- Protects a motor's ground output shaft from knocks and rust in shipping and storage, and is thrown away at installation.
- Shaft: 16 h6, with a 0.6 mm chamfer at its tip. 37 mm stand free in front of the motor.
- It must stay on when the motor is handled, yet come off by hand without a tool.
- No mark on the shaft.
- Storage at −20 to 60 °C.
- 50,000 a year, at the lowest cost.

A soft, cheap plastic that stretches and can't scratch steel is what this needs: LDPE, moulded in one shot.

It is a tube 32 mm long, closed at one end, so it covers most of the shaft and stops short of the motor. The bore is 15.75 mm at the closed end and widens to about 16.4 mm at the mouth, with the 0.55° of draft that the core needs anyway. It slips on easily, and only the last 13 mm or so cling to the shaft. The wall is 0.8 mm at the mouth, thin enough to give, and thickens towards the closed end.

Against rust all 37 mm of the shaft get a thin film of rust-preventive oil before the cover goes on, to be wiped off at installation. The cover isn't enough by itself: 5 mm of the shaft stay outside it, and the mouth stands open by 0.18 mm all round. The oil takes some of the cover's grip, but at 2.3 g it needs little.

The closed end is a seven-sided head, about 22 × 19 mm and 3.5 mm thick. It overhangs the tube by some 3.5 mm on one side, an edge for the fingertips to pull the cover off by. Twisting doesn't loosen it: the motor has no brake, and its shaft turns along. The head is hollowed from outside to a 1.2 mm floor, so that it cools quickly and doesn't sink.

CAD program (FreeCAD, mm):

```python
"""Shaft cover."""

import math
import FreeCAD as App
import Part
from FreeCAD import Vector

OUTPUT_D = 16


def slope(degrees):
    return math.tan(math.radians(degrees))


CAP_HEAD = [(-12.5, -9.5), (4, -9.6), (9.7, -4), (9.7, 4), (4, 9.7), (-4.5, 9.7), (-13, 3)]
CAP_ROUND = 2.5
CAP_WALL = 0.8
CAP_L = 32  # the shaft is oiled over its whole free length before the cover goes on
CAP_GRIP = 3.5
CAP_STRETCH = 0.25  # its thin wall gives, and clings to the shaft


def head_outline(inset, z):
    """The head's rounded outline at height z, moved inwards by inset."""
    corners = [Vector(x, y, z) for x, y in CAP_HEAD]
    count = len(corners)
    normals = []
    for i in range(count):
        along = corners[(i + 1) % count] - corners[i]
        normals.append(Vector(along.y, -along.x, 0).normalize())

    radius = CAP_ROUND - inset
    arcs = []
    for i in range(count):
        before, after = normals[i - 1], normals[i]
        middle = before + after
        center = corners[i] - middle * (CAP_ROUND / (1 + before.dot(after)))
        middle.normalize()
        arcs.append((center + before * radius, center + middle * radius, center + after * radius))

    edges = []
    for i in range(count):
        start, middle, end = arcs[i]
        edges.append(Part.Arc(start, middle, end).toShape())
        edges.append(Part.LineSegment(end, arcs[(i + 1) % count][0]).toShape())
    return Part.Wire(edges)


r, draft = (OUTPUT_D - CAP_STRETCH) / 2, CAP_L * slope(0.55)

head = Part.makeLoft(
    [head_outline(CAP_GRIP * slope(6), -CAP_GRIP), head_outline(0, 0)], True, True)

pocket_depth = CAP_GRIP - 1.2
pocket = Part.makeLoft(
    [head_outline(1.3, -CAP_GRIP),
     head_outline(1.3 + pocket_depth * slope(3), -CAP_GRIP + pocket_depth)], True, True)

tube = Part.makeCone(r + CAP_WALL + 2 * draft, r + CAP_WALL + draft, CAP_L)
tube = tube.cut(Part.makeCone(r, r + draft, CAP_L))

cover = head.cut(pocket).fuse(tube).removeSplitter()

result = cover
Part.show(result)
```
